- A pair holds the pilot's camera, 7.6 g, between two upright posts in a quadcopter's nose. Left and right should be the same piece; 800 a year.
- Datum: the post's axis. The post is knurled, 5 mm in diameter, and 22 mm long between two plates.
- The camera's side face lies 4.3 mm inward from that axis. Its tilt pivot is 7.3 mm behind it.
- The pivot is an M2 x 5 cap screw, head 3.8 mm across, into a thread 3.2 mm deep.
- The pilot sets tilt and height by hand, and both must then stay put through motor vibration and a 50 g crash. Height needs about 4 mm of downward travel from the middle.

I let friction hold both settings, so I want a rubbery material that keeps squeezing: TPU of 95 Shore A. The grip depends on the bore, so it is moulded, to come out alike in every piece.

A closed sleeve, 8 mm across and 8 mm tall, has a 4.8 mm bore and stretches 4% over the post. I estimate that it slides under about 50 N, to be tested. The camera pulls with only 0.0076 x 50 x 9.81 = 3.7 N in the crash. At mid-height the sleeve has 7 mm below it, enough for the travel.

An ear 4 mm thick reaches back to the pivot. The screw's head is sunk 1.5 mm, so 2.5 mm of TPU is squeezed and 2.5 mm of screw enters the camera. The piece is symmetrical about mid-height: turned over, it fits the other side. The sleeve tapers 1 degree for release, and a side pin forms the screw hole. The ear needs that taper too: if its flat faces, 8 mm tall, stood parallel to the mould's pull, TPU would drag on them. So they taper 1 degree each way from mid-height, which takes 4 x tan 1° = 0.07 mm off each face at top and bottom; the screw squeezes that flat against the camera.

The model, in FreeCAD:

```python
"""Camera bracket. About its standoff, at the pivot's height; turned over, it serves the other side."""

import math
import FreeCAD as App
import Part
from FreeCAD import Vector

BRACE_T = 5
BOTTOM_T = 3
ARM_T = 5
SPOOL_L = 17
STANDOFF_L = SPOOL_L + ARM_T
BRACE_Z = 3  # height of the craft's lowest plate above the ground
BOTTOM_Z = BRACE_Z + BRACE_T
DECK = BOTTOM_Z + BOTTOM_T
M2_CLEAR = 2.2
NOSE_POST = (13.8, -54)
STANDOFF_D = 5
BREAK = 0.3  # chamfer on the bore's two mouths
SLEEVE_H, DRAFT = 8, 1
SLEEVE_BORE, SLEEVE_D = STANDOFF_D - 0.2, 8  # closed, and stretched 4% over its knurled standoff: it slides under about 50 N
CAMERA_W = 19
CAMERA_PIVOT = (0, -46.7, DECK + STANDOFF_L / 2)
EAR_T, EAR_SEAT, EAR_SINK_D = 4, 2.5, 4.2
EAR_FACE, EAR_REACH = CAMERA_W / 2 - NOSE_POST[0], CAMERA_PIVOT[1] - NOSE_POST[1]


def mouths(shape, bore):
    return [e for e in shape.Edges if isinstance(e.Curve, Part.Circle) and math.isclose(e.Curve.Radius, bore / 2, abs_tol=1e-6)]


def ear_section(z):
    inset = abs(z) * math.tan(math.radians(DRAFT))
    x0, x1 = EAR_FACE + inset, EAR_FACE + EAR_T - inset
    y0, y1 = inset, EAR_REACH + SLEEVE_H - inset
    return Part.makePolygon([Vector(x0, y0, z), Vector(x1, y0, z), Vector(x1, y1, z), Vector(x0, y1, z), Vector(x0, y0, z)])


# the ear's flat faces taper each way from mid-height, for release
ear = Part.makeLoft([ear_section(-SLEEVE_H), ear_section(0), ear_section(SLEEVE_H)], True, True)

# trims the ear to its height, and rounds its end about the pivot
half = SLEEVE_H / 2
a, b = Vector(0, -EAR_REACH, -half), Vector(0, EAR_REACH, -half)
c, d = Vector(0, EAR_REACH, half), Vector(0, -EAR_REACH, half)
outline = Part.Wire([
    Part.makeLine(a, b),
    Part.Arc(b, Vector(0, EAR_REACH + half, 0), c).toShape(),
    Part.makeLine(c, d),
    Part.makeLine(d, a),
])
ear = ear.common(Part.Face(outline).extrude(Vector(-SLEEVE_D, 0, 0)))

end_r = SLEEVE_D / 2 - half * math.tan(math.radians(DRAFT))
upper = Part.makeCone(SLEEVE_D / 2, end_r, half)
lower = Part.makeCone(SLEEVE_D / 2, end_r, half, Vector(0, 0, 0), Vector(0, 0, -1))
bracket = upper.fuse([lower, ear]).removeSplitter()

seat_x = EAR_FACE + EAR_SEAT
screw = Part.makeCylinder(M2_CLEAR / 2, EAR_T + 2, Vector(EAR_FACE - 1, EAR_REACH, 0), Vector(1, 0, 0))
sink = Part.makeCylinder(EAR_SINK_D / 2, EAR_T, Vector(seat_x, EAR_REACH, 0), Vector(1, 0, 0))
bore = Part.makeCylinder(SLEEVE_BORE / 2, SLEEVE_H + 2, Vector(0, 0, -half - 1))
bracket = bracket.cut(screw).cut(sink).cut(bore).removeSplitter()
bracket = bracket.makeChamfer(BREAK, mouths(bracket, SLEEVE_BORE))

result = bracket
Part.show(result)
```
